Two of these grip practice pegs for a teaching robot. A peg stands upright and has a 9 mm stem, 30 mm tall, above a 28 mm wide shoulder; the grip must centre it and keep clear of the shoulder. Measure from the gripper's middle plane with the jaws closed. Each jaw face begins at 2.5 mm and is 26 mm long and 16 mm wide, with two M3 threads at 23.5 mm and two 3 mm pin holes at 11 mm, all 4.5 mm either side of the centre line. Each jaw opens 16 mm. The gripping force is 90 N. Annual need is 80, and students will crash them now and then.

At 80 a year the finger is milled from 6061-T6 bar. It is cheap to replace, and two dowels put a new one back in place.

It is an L: a 6 mm foot under the two screws, and a blade 44 mm long and 20 mm wide. The tip takes 22 mm of the stem, which leaves 8 mm above the shoulder. Above a 24 mm pad the face is set back 1.5 mm, so only the pad meets the work.

A 90° vee, 3.5 mm deep, centres the stem. It closes on 9 mm with 0.4 mm of jaw travel left, so a clearly thinner stem would need another finger.

With 90 N acting 33 mm from the jaw, the weakest section is the foot at its two screw holes, where 13.2 mm of width is left: 90 × 33 / (13.2 × 6² / 6) = 38 N/mm². The root has a 2.5 mm fillet, and the back tapers to a 10 mm tip.

The model, in OpenSCAD:

```openscad
// Finger, drawn tip up; over a peg it points down. x = 0 is the gripper's middle plane with the jaws closed, and the jaw's face is z = 48.

$fn = 96;
eps = 0.01;

CLEAR = 3.4;  // M3

ADAPTER = [100, 48, 16];
ADAPTER_RECESS = 3;
GRIPPER = [94, 46, 33];
JAW = [26, 16, 12];
FINGER = [14, 20, 44];
FINGER_FOOT = 6;
FINGER_GAP = 5;
FINGER_VEE = 3.5;
FINGER_ROOT = 2.5;
// the back tapers to the tip, and the face is relieved between its pad and the foot
FINGER_TIP = 10;
FINGER_TAPER_AT = 20;
FINGER_PAD = 24;
FINGER_RELIEF = 1.5;
ADAPTER_FACE = ADAPTER[2] - ADAPTER_RECESS;
JAW_FACE = ADAPTER_FACE + GRIPPER[2] + 2;
JAW_SCREWS = [for (y = [-4.5, 4.5]) [FINGER_GAP / 2 + 21, y, JAW_FACE]];
FINGER_DOWELS = [for (y = [-4.5, 4.5]) [FINGER_GAP / 2 + 8.5, y, JAW_FACE]];
DOWEL_D = 3;
DOWEL_DEPTH = 6;

// Seen from the side: x and z.
module finger_outline() {
    face = FINGER_GAP / 2;
    back = face + FINGER[0];
    heel = face + JAW[0];
    tip = JAW_FACE + FINGER[2];

    // round the two inner corners: the root of the back and the end of the relief
    offset(r = -FINGER_ROOT) offset(delta = FINGER_ROOT)
        polygon([
            [face + FINGER_RELIEF, JAW_FACE],
            [heel, JAW_FACE],
            [heel, JAW_FACE + FINGER_FOOT],
            [back, JAW_FACE + FINGER_FOOT],
            [back, JAW_FACE + FINGER_TAPER_AT],
            [face + FINGER_TIP, tip],
            [face, tip],
            [face, tip - FINGER_PAD],
            [face + FINGER_RELIEF, tip - FINGER_PAD - 4 * FINGER_RELIEF]
        ]);
}

// A blind hole going up from z = 0, with the drill's point at its end.
module dowel_hole(d, depth) {
    r = d / 2;
    rotate_extrude()
        polygon([[0, -eps], [r, -eps], [r, depth], [0, depth + 0.36 * r]]);
}

module finger() {
    difference() {
        rotate([90, 0, 0])
            linear_extrude(FINGER[1], center = true)
                finger_outline();

        // the vee that centres a peg
        translate([FINGER_GAP / 2, 0, JAW_FACE - eps])
            linear_extrude(FINGER[2] + 2 * eps)
                polygon([[-eps, -FINGER_VEE - eps], [FINGER_VEE, 0], [-eps, FINGER_VEE + eps]]);

        for (p = JAW_SCREWS)
            translate(p - [0, 0, eps])
                cylinder(d = CLEAR, h = FINGER_FOOT + 2 * eps);

        for (p = FINGER_DOWELS)
            translate(p)
                dowel_hole(DOWEL_D, DOWEL_DEPTH);
    }
}

finger();
```
